Job: a removable cover over the electrics of an outdoor robot. It keeps out rain, slush and salt, and carries no payload.

It closes a flat aluminium rim with an 806 × 214 mm opening. From the centre of that opening, the rim has M4 threads at 118 mm to each side, seven a row, 138 mm apart, and one more on the centre line 414 mm towards each end. Closed-cell foam 22 mm wide surrounds the opening. Spacers at the screws stop the squeeze at 2 mm, from 3 mm free, and the foam then presses back with about 1.1 N per mm of its length. The screws have an O-ring under the head.

Two rails stand above the rim with 280 mm between them, and the cover must lift out freely between them. Ten covers a year.

What matters is that the cover stays flat between screws; otherwise the foam opens there. I use 3 mm 5052 sheet, laser-cut and left bare, since it needs no paint in slush.

Between two screws 138 mm apart, an edge strip 44 mm wide bows by 1.1 × 138⁴ / (384 × 70,000 × 99) = 0.15 mm. The foam is squeezed by 1 mm, so it stays shut. Sheet of half the thickness has an eighth of the stiffness. Under a steady push it would bow 1.2 mm, but the foam's push fades to nothing over 1 mm, so the bow would settle near 0.6 mm. That leaves the foam only about 0.4 mm of squeeze, against 0.85 mm under the 3 mm sheet, and I keep the thicker one for that margin.

The outline is 850 × 258 mm: the opening plus the foam's 22 mm on every side. That leaves 11 mm to each rail. Corners have a 6 mm radius. Sixteen 4.5 mm holes match the threads, with enough play to start every screw, and the flat sheet around them seats the O-rings. There are no folds, so cutting finishes the part.

The part in CadQuery (millimetres):

```python
"""Lid. The centre of the opening is at x = 39, y = 0, and the underside at z = 0."""

import cadquery as cq

SKIN = 3
CLEAR = {3: 3.2, 4: 4.5, 6: 6.6, 8: 9, 10: 11, 12: 13}
LID_X = 39
LID_LENGTH = 850
LID_WIDTH = 258
LID_EDGE = 11
LID_SCREWS = [(LID_X + i * (LID_LENGTH - 2 * LID_EDGE) / 6, s * (LID_WIDTH / 2 - LID_EDGE)) for i in range(-3, 4) for s in (-1, 0, 1) if s or abs(i) == 3]


lid = (
    cq.Workplane("XY", origin=(LID_X, 0, 0))
    .box(LID_LENGTH, LID_WIDTH, SKIN, centered=(True, True, False))
    .edges("|Z")
    .fillet(6)
    .faces(">Z")
    .workplane(origin=(0, 0, 0))
    .pushPoints(LID_SCREWS)
    .hole(CLEAR[4])
)

result = lid
```
